Two of a quadcopter's four rotors turn anticlockwise seen from above, and each needs a nine-inch propeller, 228.6 mm across with 101.6 mm pitch, that lifts 20 N at about 14,000 rpm. It fits a 5 mm shaft, rests on a 13 mm seat and is clamped from above by an M5 nut with an 11.8 mm flange, which needs the hub to be 9.5 mm high for its thread. We make 4,000 a year and have no balancing machine, so the blades must come out alike.

Twisted blades that must match call for one mould, and PA6-GF30 gives a thin blade its stiffness. Three blades share the lift at 6.7 N each. With the lift about 70 mm beyond the section at 11.5 mm radius, 13.3 mm wide and 2.8 mm thick measured upright, which is 2.42 mm square to its 30° slope, bending gives roughly 6.7 × cos 30° × 70/(13.3 × 2.42²/6) = 31 MPa for a full rectangle. The blade's thinner edges and the pull of rotation add to that.

The chord grows to 22 mm at 35 mm radius and falls to 7.6 mm at the tip, where the blade is 1 mm thick. The angle follows the pitch outside 28 mm radius and is held at 30° inside it.

The hub is 16 mm across with a 5.1 mm bore. It is hollowed between the blades to a 6.3 mm radius, which still carries the nut's flange. Two pockets under each blade, 7.5 mm deep, core out the thick plastic. Hub, hollows and pockets have 1° of draft. A hub that widened toward its foot all the way down would catch the steel under each blade, which has to draw downward, by up to 0.1 mm a side. So the hub's wall narrows by 1° toward the foot below each blade, to 15.7 mm across, and toward the top above it.

CAD program (CadQuery, mm):

```python
"""Propeller CCW."""

from math import atan, cos, pi, radians, sin, tan
import cadquery as cq

MOULD_DRAFT = tan(radians(1))


def pair(*points):
    return [(x, side * y) for x, y in points for side in (-1, 1)]


PROP_D, PROP_PITCH, BLADES, ROOT_ANGLE = 228.6, 101.6, 3, 30
HUB_D, HUB_H, HUB_BORE = 16, 9.5, 5.1  # for a standard 5 mm shaft
HUB_WAIST_R, HUB_HOLLOW_R = 6.3, 7  # the hub is hollowed between the blades
HUB_POCKETS, HUB_POCKET_D, HUB_POCKET_DEPTH = pair((4.8, 2)), 2.6, 7.5  # two under each blade
BLADE_EDGE = 0.7
BLADE = [(11.5, 13.3, 0.1, 4.5, 2.8), (24, 19.5, 0.2, 4.2, 2.3), (35, 22, 0.4, 4.2, 2.1), (48, 20.8, 0.9, 4, 1.9),
         (61, 18.2, 1.3, 3.6, 1.7), (74, 15.6, 1.5, 3.1, 1.55), (87, 13.2, 1.5, 2.7, 1.4), (99, 11.1, 1.4, 2.3, 1.25), (108, 9.6, 1.2, 2.1, 1.15),
         (PROP_D / 2 - 0.1, 7.6, 0.6, 1.9, 1)]
BLADE_ROOT = [(5.5, 10, 0, 4.5, 6.8), (8.5, 11.5, 0, 4.5, 3.9), BLADE[0]]  # blends into the hub
CAMBER = 0.035


def blade_line(row, side):
    """Points from the trailing to the leading edge of a blade section: its back (1), its face (-1) or its mean line (0)."""
    radius, chord, lead, height, thickness = row
    angle = min(atan(PROP_PITCH / (2 * pi * radius)), radians(ROOT_ANGLE))
    points = []
    for share, full in ((0, 0), (0.2, 0.45), (0.45, 0.87), (0.7, 1), (0.9, 0.65), (1, 0)):
        along = (share - 0.5) * chord
        rise = 4 * CAMBER * chord * share * (1 - share) + side * (BLADE_EDGE + (thickness - BLADE_EDGE) * full) / 2
        points.append(cq.Vector(radius, lead + along * cos(angle), height + along * sin(angle) + rise))
    return points


def blade_section(row):
    back, face = blade_line(row, 1), blade_line(row, -1)
    return cq.Wire.assembleEdges([
        cq.Edge.makeSpline(back),
        cq.Edge.makeLine(back[-1], face[-1]),
        cq.Edge.makeSpline(face[::-1]),
        cq.Edge.makeLine(face[0], back[0]),
    ])


def cone(bottom_radius, top_radius, height):
    return cq.Workplane(obj=cq.Solid.makeCone(bottom_radius, top_radius, height))


def turned(body, angle):
    return body.rotate((0, 0, 0), (0, 0, 1), angle)


def make_propeller_ccw():
    root, tip = (cq.Solid.makeLoft([blade_section(row) for row in rows]) for rows in (BLADE_ROOT, BLADE))
    blade = cq.Workplane(obj=root).union(cq.Workplane(obj=tip))

    # draws downward under a blade, so the hub's wall narrows toward the foot there
    trailing, *_, leading = blade_line(BLADE_ROOT[1], 0)
    steel = (
        cq.Workplane("YZ", origin=(trailing.x, 0, 0))
        .polyline([(trailing.y, trailing.z), (leading.y, leading.z), (leading.y, 0), (trailing.y, 0)])
        .close()
        .extrude(HUB_D / 2, both=True)
        .cut(turned(cone(HUB_D / 2 - MOULD_DRAFT * HUB_H, HUB_D / 2, HUB_H), 60))
    )

    hollow = cone(HUB_HOLLOW_R - MOULD_DRAFT * HUB_H, HUB_HOLLOW_R, HUB_H).translate((HUB_WAIST_R + HUB_HOLLOW_R, 0, 0))
    pocket = cone(HUB_POCKET_D / 2, HUB_POCKET_D / 2 - MOULD_DRAFT * HUB_POCKET_DEPTH, HUB_POCKET_DEPTH)
    angles = [i * 360 / BLADES for i in range(BLADES)]

    propeller = turned(cone(HUB_D / 2 + MOULD_DRAFT * HUB_H, HUB_D / 2, HUB_H), 60)
    for angle in angles:
        propeller = propeller.cut(turned(hollow, angle + 180 / BLADES))
    for angle in angles:
        propeller = propeller.cut(turned(steel, angle))
    for angle in angles:
        propeller = propeller.union(turned(blade, angle))
    propeller = propeller.cut(cq.Workplane("XY").circle(HUB_BORE / 2).extrude(2 * HUB_H, both=True))
    for angle in angles:
        for x, y in HUB_POCKETS:
            propeller = propeller.cut(turned(pocket.translate((x, y, 0)), angle))
    return propeller


result = make_propeller_ccw()
```
